A vertical lifting screw hangs in a roof by its collar. If it drives down against an obstacle it pushes itself upward, and that thrust must not reach the gearhead above. Please design the piece that catches it.

Take the roof's top as zero. The collar is 18 mm in diameter with its top at -3.5, in a well 19 mm wide. A 15 mm coupling hub stands on it and turns with it. The coupling closes up after 0.2 mm of rise, so the screw must be caught before that, yet run free in normal use. A housing is screwed down on the roof over the well. Its underside has a recess 25 mm wide and 1.5 mm deep, round a 20 mm hole. The thrust peaks at 450 N while the screw turns at up to 60 rpm, in air. One per stage, 30 a year.

The catch has to surround the coupling, so it is a flanged ring, turned from phosphor bronze because a steel collar rubs on it.

Its foot stands at -3.4, 0.1 mm above the collar. That leaves the screw free and stops it at half of the coupling's 0.2 mm. But it holds only at the exact sizes: with the usual ±0.1 mm on the collar's height and on the foot's, the gap can be anything from -0.1 to 0.3 mm, and the ring then rubs all the time or catches the screw too late. So before the ring is finished, measure how deep the collar lies below the roof, with the screw pressed down, and how deep the recess is. Turn the spigot 0.1 mm shorter than the first, within 0.03 mm, and the flange to the second or up to 0.05 mm thinner; the screw then rises 0.18 mm at most. Enter the two depths as COLLAR_DEPTH and RECESS_DEPTH, and the program builds that stage's ring. It starts from the nominal 3.5 and 1.5 mm, which put the foot at -3.4. The 15.5 mm bore clears the hub by 0.25 mm all round, and the 18.9 mm spigot centres the ring in the well. A flange of 24 x 1.5 mm fills the recess's depth, so the housing holds the ring down without screws of its own.

Between the chamfered bore and the collar's rim, 51 mm² bear on each other: 450 / 51 = 9 MPa, which is low for a contact that rubs only when something has gone wrong.

The part in build123d (millimetres):

```python
"""Thrust ring. Takes the Z screw's thrust when it drives down against a stop, and keeps it off the gearhead. The housing holds its flange on the roof, and its foot stands just clear of the collar."""

from build123d import *

ZP = (0, 0, 1)
FLOAT, LEAD_IN = 0.05, 0.3  # end float; chamfer at the mouth of a seat
DOOR_H = 290
GLAND_WELL = 19
THRUST_RING = (15.5, GLAND_WELL - 0.1)
RECESS_DEPTH = 1.5  # nominal: enter the depth measured in the housing; the flange may be up to 0.05 thinner
THRUST_FLANGE = (24, RECESS_DEPTH)
COUPLING_HUB = 5.5
COUPLING_GAP = 5
DECK_Z = (305, 309)
GEARED_SHAFT = (6, 12)
SHAFT_END = DECK_Z[1] - DOOR_H - GEARED_SHAFT[1]
STUB_Z = (SHAFT_END - COUPLING_GAP - COUPLING_HUB, SHAFT_END - COUPLING_GAP)  # where a spindle carries its coupling
COLLAR_DEPTH = -STUB_Z[0]  # nominal: enter the depth measured below the roof, with the screw pressed down; the spigot's length holds within 0.03
CUT = Mode.SUBTRACT
RISING = (Align.CENTER, Align.CENTER, Align.MIN)


def at(point, way=ZP, toward=None):
    """A place whose z axis points along way, and its x axis along toward."""
    return Location(Plane(origin=point, x_dir=toward, z_dir=way))


def outline(points, plane=Plane.XY):
    """A closed sketch through the points; a third number is that corner's radius."""
    with BuildSketch(plane) as sketch:
        with BuildLine():
            Polyline(*[p[:2] for p in points], close=True)
        make_face()
        for x, y, radius in (p for p in points if len(p) == 3):
            fillet(sketch.vertices().sort_by_distance((x, y, 0))[0], radius)
    return sketch.sketch


def holes(points, way, *steps, mode=CUT):
    """Stepped holes that start at the points and run along way; a step is a diameter and its depth."""
    with Locations(*[at(p, way) for p in points]):
        for d, depth in steps:
            Cylinder(d / 2, depth, align=RISING, mode=mode)


def lead_in(points, way, d, size=LEAD_IN):
    with Locations(*[at(p, way) for p in points]):
        Cone(d / 2 + size, d / 2, size, align=RISING, mode=CUT)


def turned(profile, mode=Mode.ADD):
    """Revolves diameters and heights about z."""
    revolve(outline([(p[0] / 2, *p[1:]) for p in profile], Plane.XZ), Axis.Z, mode=mode)


def stepped(start, steps, lead=0.3):
    """The profile of a shaft from start through its steps (diameter, end, and the length of a taper that leads up to it), with a lead-in at both ends."""
    points = [(0, start)]
    for d, end, *taper in steps:
        before, shoulder = points.pop()
        points += [(before, shoulder - sum(taper)), (d, shoulder), (d, end)]
    (first, _), (last, end) = points[1], points[-1]
    return [points[0], (first - 2 * lead, start), (first, start + lead), *points[2:-1], (last, end - lead), (last - 2 * lead, end), (0, end)]


def bore(d, span):
    holes([(0, 0, span[0])], ZP, (d, span[1] - span[0]))


(inside, spigot), foot = THRUST_RING, 2 * FLOAT - COLLAR_DEPTH
with BuildPart() as ring:
    turned(stepped(foot, [(spigot, 0), THRUST_FLANGE]))
    bore(inside, (foot, THRUST_FLANGE[1]))
    lead_in([(0, 0, foot)], ZP, inside)

result = ring.part
```
